This is the right half of the skin round a service robot's wheeled base. Visitors' shoes and trolleys knock it, and staff take it off for the battery. The datum is the floor under the robot's centre, x to the left, y rearward, z up.

- The other half meets it at x = 0.
- Inside: a chassis plate to x = −280, y −342 to 385, z 115 to 121; a wheel to x = −290.5, z 150; smaller wheels to x = −268, reaching y = −363 and 398 at z = 50; a battery to x = −130, y = 320, z = 321.
- M5 fixing points: posts with tops at z = 156, at x = −128 and −231, y = −330; and a rear lip that leans 5.7° forward, its face at y = 396 where z = 139, with threads at x = −60 and −170.
- A cloth skirt's hem is held by hook and loop tape, stuck to an oval band that narrows from 468 × 428 mm over both halves at z = 405 to 444 × 404 mm at z = 421.
- At least 20 mm above the floor.
- It comes off sideways.
- 5 a year.

Five large shells a year don't pay for a mould in steel. ABS sheet drawn over a simple tool does the job, and ABS takes knocks. Both halves are drawn in one piece and cut apart at the seam. The tool's surface, about 1.2 m², is 2.2 times its footprint of 0.54 m², and the sheet thins by as much: 3 mm would leave 1.4 mm on average. So the sheet starts at 8 mm, which leaves 3.6 mm on average for the 3 mm wall drawn here. Draped straight over the tool, it would stay thick on the crown, which is cut away, and be thinnest at the foot, where shoes and trolleys hit. So the hot sheet is first blown into a bubble, which evens it out, and the first shell is still to be measured at its foot and pockets: if it is under 3 mm there, the sheet must start thicker.

Forming wants walls that lean, so the shell narrows all the way from foot to collar. Its steepest wall, at the rear, still leans 5.7°, the same as the fixing lip, so the two lie flat together. The foot ends 31 mm above the floor.

The front posts end well inside the skin. Two half-round pockets, open to the front, reach down to them, with flat floors 23 mm wide and about 12 mm from front to back, and sides that open by 12.5° so the tool lets go. Their floors lie on the posts at z = 156. Four 5.5 mm holes take the screws. The edge at the centre stands back 0.3 mm, which makes a 0.6 mm seam.

The part in CadQuery (millimetres):

```python
"""Base cover right."""

import math
import cadquery as cq

WALL = 3
SEAM = 0.6
BASE_BAND = [(30, 343, 346, 376, 410, 14, 12), (150, 310, 330, 351, 398, 14, 11)]
BASE_SLOPE = [BASE_BAND[-1], (164, 305, 328, 330, 396, 14, 11), (190, 298, 325, 312, 392, 13, 10), (240, 288, 318, 289, 383, 11, 8), (300, 276, 305, 264, 365, 7, 5.5),
              (350, 265, 286, 245, 332, 4, 3.8), (380, 255, 260, 233, 274, 2.6, 2.6), (392, 247, 247, 225, 235, 2.3, 2.3), (401, 237, 237, 217, 217, 2.3, 2.3),
              (405, 234, 234, 214, 214, 2.3, 2.3), (427, 217.5, 217.5, 197.5, 197.5, 2.3, 2.3)]
BASE_STEP = (10, 65)  # y over which the narrow front swells to the rear hump
DIMPLE_X, DIMPLE_Y, DIMPLE_Z, DIMPLE_D, DIMPLE_ROUND, DIMPLE_SCREW = (128, 231), -336, 159, 28, 3, -330  # screw pockets in the front of the base cover
REAR_SCREW_X, REAR_SCREW_Z = (60, 170), 139
CLEAR = {2: 2.4, 2.5: 2.9, 3: 3.4, 4: 4.5, 5: 5.5, 6: 6.6, 8: 9}


def eased(rows, count):
    """Rows at even steps, on curves that pass through the given ones and never overshoot them."""
    steps = [math.hypot(b[0] - a[0], max(abs(b[1] - a[1]), abs(b[2] - a[2]))) for a, b in zip(rows, rows[1:])]
    rates = [[(v - u) / h for u, v in zip(a, b)] for a, b, h in zip(rows, rows[1:], steps)]
    slopes = [rates[0], *([2 * p * q / (p + q) if p * q > 0 else 0 for p, q in zip(a, b)] for a, b in zip(rates, rates[1:])), rates[-1]]
    out = []
    for i in range(count):
        s, k = i * sum(steps) / (count - 1), 0
        while k < len(steps) - 1 and s > steps[k]:
            s, k = s - steps[k], k + 1
        t, h = s / steps[k], steps[k]
        out.append([(1 + 2 * t) * (1 - t) ** 2 * a + t * (1 - t) ** 2 * h * p + t * t * (3 - 2 * t) * b + t * t * (t - 1) * h * q
                    for a, b, p, q in zip(rows[k], rows[k + 1], slopes[k], slopes[k + 1])])
    return out


def unit_oval(angle, fullness):
    c, s = math.cos(angle), math.sin(angle)
    r = (abs(c) ** fullness + abs(s) ** fullness) ** (-1 / fullness)
    return r * c, r * s


def inset(rings, wall):
    """The rings moved inward in their planes, so that the wall is even square to the surface."""
    out = []
    for k, ring in enumerate(rings):
        below, above, moved = rings[max(k - 1, 0)], rings[min(k + 1, len(rings) - 1)], []
        for i, point in enumerate(ring):
            along = (ring[(i + 1) % len(ring)] - ring[i - 1]).normalized()
            outward, rise = cq.Vector(along.y, -along.x, 0), above[i] - below[i]
            moved.append(point - outward * (wall * math.hypot(1, rise.dot(outward) / rise.z)))
        out.append(moved)
    return out


def lofted(rings):
    wires = [cq.Wire.assembleEdges([cq.Edge.makeSpline(ring, periodic=True, parameters=list(range(len(ring) + 1)))]) for ring in rings]
    return cq.Workplane(obj=cq.Solid.makeLoft(wires))


def base_rings(rows, count, points=120):
    rings = []
    for z, front_x, rear_x, front_y, rear_y, front_n, rear_n in eased(rows, count):
        ring = []
        for i in range(points):
            angle = math.pi * (1 + 2 * i / points)
            u, v = unit_oval(angle, rear_n if math.sin(angle) > 0 else front_n)
            y = v * (rear_y if v > 0 else front_y)
            t = min(max((y - BASE_STEP[0]) / (BASE_STEP[1] - BASE_STEP[0]), 0), 1)
            ring.append(cq.Vector(u * (front_x + (rear_x - front_x) * t * t * (3 - 2 * t)), y, z))
        rings.append(ring)
    return rings


def square_inset(rings, wall):
    """The rings moved inward square to the surface, which suits a shallow slope; the last stays in its plane."""
    out = inset(rings, wall)
    for k, ring in enumerate(rings[:-1]):
        for i, point in enumerate(ring):
            rise = rings[k + 1][i] - rings[max(k - 1, 0)][i]
            out[k][i] = point - (ring[(i + 1) % len(ring)] - ring[i - 1]).cross(rise).normalized() * wall
    return out


def base_body(wall=0):
    """The whole base cover as a solid: a leaning band, a crease, and the slope above it."""
    (foot, crease), slope = inset(base_rings(BASE_BAND, 2), wall), square_inset(base_rings(BASE_SLOPE, 26), wall)
    slope[0] = crease = [b + (a - b) * (0.7 * wall / (b.z - a.z)) for a, b in zip(foot, crease)]
    faces = [*lofted([foot, crease]).faces("not >Z").vals(), *lofted(slope).faces("not <Z").vals()]
    return cq.Workplane(obj=cq.Solid.makeSolid(cq.Shell.makeShell(faces)).fix())


def base_spot(x, z, side):
    """The place on the base cover's outside at this x and z, in front (-1) or behind (1); its z points out."""
    rows = eased(BASE_BAND if z < BASE_BAND[-1][0] else BASE_SLOPE, 200)
    a, b = next((a, b) for a, b in zip(rows, rows[1:]) if b[0] > z)
    column = 4 if side > 0 else 3
    slope = (b[column] - a[column]) / (b[0] - a[0])
    return cq.Plane((x, side * (a[column] + slope * (z - a[0])), z), (1, 0, 0), (0, side, -slope))


def dimples(wall=0):
    """The cones that press the screw pockets into the +x half of the cover."""
    r = DIMPLE_D / 2 + 0.8 * wall
    cone = cq.Workplane(obj=cq.Solid.makeCone(r, r + 10, 45)).faces("<Z").edges().fillet(DIMPLE_ROUND + wall)
    cone = cone.rotate((0, 0, 0), (0, 0, 1), -90)
    return [cone.translate((x, DIMPLE_Y, DIMPLE_Z - wall)) for x in DIMPLE_X]


def cover_spots(side):
    """Where the screws of one half of the cover bear: two in the pockets, two at the rear."""
    return [*(cq.Plane((side * x, DIMPLE_SCREW, DIMPLE_Z), (1, 0, 0), (0, 0, 1)) for x in DIMPLE_X),
            *(base_spot(side * x, REAR_SCREW_Z, 1) for x in REAR_SCREW_X)]


def base_inside():
    inside = base_body(WALL)
    for dimple in dimples(WALL):
        inside = inside.cut(dimple)
    return inside


def base_half():
    bottom, top = BASE_BAND[0][0] + 1, BASE_SLOPE[-1][0] - 4
    keep = cq.Workplane("XY", origin=(SEAM / 2, -450, bottom)).box(400 - SEAM / 2, 900, top - bottom, centered=False)
    cover = base_body().intersect(keep)
    for dimple in dimples():
        cover = cover.cut(dimple)
    cover = cover.cut(base_inside())
    for place in cover_spots(1):
        cover = cover.cut(cq.Workplane(place).workplane(offset=1).circle(CLEAR[5] / 2).extrude(-(WALL + 2)))
    return cover


result = base_half().mirror("YZ")
```
